A servo rotor has two rows of ten magnets, and the rows must sit 3 degrees apart to smooth the torque. Each row has its own core.

- Slips over a shaft 8.96 mm in diameter with a flat 3.98 mm from the axis, and is bonded there with 0.02 mm of adhesive all round.
- Two cores end to end fill 31.85 mm.
- Magnets are 15.8 mm long and 4.8 mm wide with flat backs. They are 2.05 mm thick at the crown, which must come to 9.55 mm radius.
- The core carries the magnets' flux and half of the motor's 0.96 N m peak torque, in both directions, at up to 5000 rpm.
- Adhesive must not be scraped off as the core goes on.

We need 200,000 a year, and would rather not stock two kinds.

The 3 degree step can come from one part used both ways round. I turn the ten outer faces 1.5 degrees off the flat in the bore. The second core goes on reversed, its faces lean the other way, and the rows stand 3 degrees apart.

Pressed and sintered iron powder suits this: a constant section, 15.925 mm long, with the bore's flat formed by the tool at no extra cost. It also conducts flux.

The faces lie 9.55 − 2.05 = 7.5 mm from the axis. Each is 4.87 mm wide, just enough for a 4.8 mm magnet. The bore is 9 mm with its flat at 4 mm, which gives the adhesive its 0.02 mm; the flat carries the torque if the bond lets go. Between bore and faces 3 mm of steel remains, and 2.6 mm at the bore's mouths. A shallow cone at each end, 9.8 mm at the mouth and 0.25 mm deep, leads the core over the adhesive whichever way round it goes on. The cone alone falls short: it ends at 9.3 mm and leaves the bore's own edge square behind a step 0.15 mm wide, and up to 0.65 mm at the flat, where it can scrape the adhesive off. So that edge is brushed after sintering to a radius of 0.1 mm, along the flat too, before any core is bonded.

The part in CadQuery (millimetres):

```python
"""Rotor core."""

import math

import cadquery as cq

LAMINATIONS, LAMINATION_T = 91, 0.35  # the steel sheets of the stator round the rotor; the two cores together are as long as their stack
STACK_L = LAMINATIONS * LAMINATION_T
POLES, ROWS, SKEW = 10, 2, 3
CORE_FLAT = 7.5
CORE_BORE = 9
CORE_L = STACK_L / ROWS
DRIVE_FLAT = 4
CORE_MOUTH = (9.8, 9.3, 0.25)  # the lead-in that the punches form: diameters and depth
BORE_EDGE_R = 0.1  # brushed after sintering, so that the bore's edge doesn't scrape off the adhesive


def core_outline():
    """Ten faces, set half the skew off the bore's flat: the second core goes on reversed, and so gives the whole skew."""
    return (
        cq.Workplane("XY")
        .transformed(rotate=(0, 0, -SKEW / 2))
        .polygon(POLES, 2 * CORE_FLAT, circumscribed=True)
    )


def core_bore():
    half_flat = math.sqrt((CORE_BORE / 2) ** 2 - DRIVE_FLAT**2)
    return (
        cq.Workplane("XY")
        .moveTo(-half_flat, DRIVE_FLAT)
        .threePointArc((0, -CORE_BORE / 2), (half_flat, DRIVE_FLAT))
        .close()
    )


mouth, root, depth = CORE_MOUTH
core = core_outline().extrude(CORE_L).cut(core_bore().extrude(CORE_L))
for z, direction in ((0, 1), (CORE_L, -1)):
    core = core.cut(
        cq.Workplane(
            obj=cq.Solid.makeCone(
                mouth / 2, root / 2, depth, cq.Vector(0, 0, z), cq.Vector(0, 0, direction)
            )
        )
    )

# The bore's edge, inside the small step that each cone ends on
reach = (CORE_BORE + root) / 4
bore_edges = cq.selectors.BoxSelector(
    (-reach, -reach, 0), (reach, reach, CORE_L), boundingbox=True
)
result = core.edges(bore_edges).edges("not |Z").fillet(BORE_EDGE_R)
```
